A belly flap of 4 mm plywood is drawn shut by a cord. The cord comes down outside the body, so the flap needs an arm that reaches out to it.

Datum: the flap's free edge and its underside. The cord, 0.8 mm braided polyethylene, is tied on 29 mm outside the edge and pulls straight up. It normally carries 13 N, but a stalled winch pulls 119 N against the shut flap, and the arm must not stay bent.

Under the flap there are 9 mm to the ground. Outside the edge, the body's belly is 1 mm above the flap's underside. You may drill the flap up to 40 mm in from its edge. The cord moves at its knot with every drop and must not chafe. Outdoors, among damp petals. We build 30 a year.

The space between belly and ground calls for a flat arm under the flap. I cut it from 2 mm aluminium 6061-T6, which doesn't mind damp.

The stalled winch settles the width. At the flap's edge it bends the arm with 119 N x 29 mm = 3,450 N·mm. A plain 12 mm strip would see 430 MPa there and stay bent. I widen the arm to almost 29 mm at that line, which brings it to 181 MPa, well under the 240 at which 6061-T6 is guaranteed not to have yielded. From there it tapers over 18 mm each way, since the bending falls off too. The corners are rounded to 6 mm.

5052-H32 doesn't mind damp either, and typically yields at about 193 MPa. But its sheet is only guaranteed to about 160, so at 181 an arm of it might stay bent.

Two M3 screws hold it, 10 and 29 mm in from the edge, so it can't swivel. With the arm and a low screw head, over 5 mm stay free above the ground.

The cord passes through a 3 mm hole and is tied round the rounded tip. Laser cutting leaves sharp edges, so the arm is tumbled. That hardly reaches into the 3 mm hole, whose rims would stay sharp and chafe the cord. So both rims are rounded by 0.5 mm, with a countersink and then emery cord, before the arm is fitted.

CAD program (build123d, mm):

```python
"""Cord arm, of aluminium 6061-T6. The origin is the middle of the cord's hole, on the arm's underside; y runs in under the flap, whose free edge is at y = 29 and whose underside is at z = 2."""

from build123d import *

M3_CLEAR = 3.2
MOUTH_Y = 95
FLAP_PLAY = 1
CORD_ARM, CORD_Y, CORD_HOLE, CORD_ARM_SCREWS = (12, 68, 2), -123, 3, [(0, 39), (0, 58)]  # reaches from under the flap to the chine, where its tip shows
CORD_ARM_SWELL, CORD_ARM_TAPER, CORD_ARM_BLEND = 30, 18, 6  # widest under the flap's edge, over which a stalled winch bends it
CORD_HOLE_ROUND = 0.5  # on both rims, so that they don't chafe the cord

(width, length, thick), edge = CORD_ARM, FLAP_PLAY - MOUTH_Y - CORD_Y
flank = [(width / 2, edge - CORD_ARM_TAPER), (CORD_ARM_SWELL / 2, edge), (width / 2, edge + CORD_ARM_TAPER)]
with BuildPart() as part:
    with BuildSketch() as sketch:
        with Locations((0, CORD_ARM_SCREWS[-1][1] / 2)):
            SlotOverall(length, width, rotation=90)
        Polygon(*flank, *[(-x, y) for x, y in flank[::-1]], align=None)
        fillet(sketch.vertices().filter_by_position(Axis.Y, edge - CORD_ARM_TAPER - 1, edge + CORD_ARM_TAPER + 1), CORD_ARM_BLEND)
        Circle(CORD_HOLE / 2, mode=Mode.SUBTRACT)
        with Locations(*CORD_ARM_SCREWS):
            Circle(M3_CLEAR / 2, mode=Mode.SUBTRACT)
    extrude(amount=thick)
    fillet(part.edges().filter_by(GeomType.CIRCLE).sort_by_distance((0, 0, 0))[:2], CORD_HOLE_ROUND)  # the two rims of the cord's hole

result = part.part
```
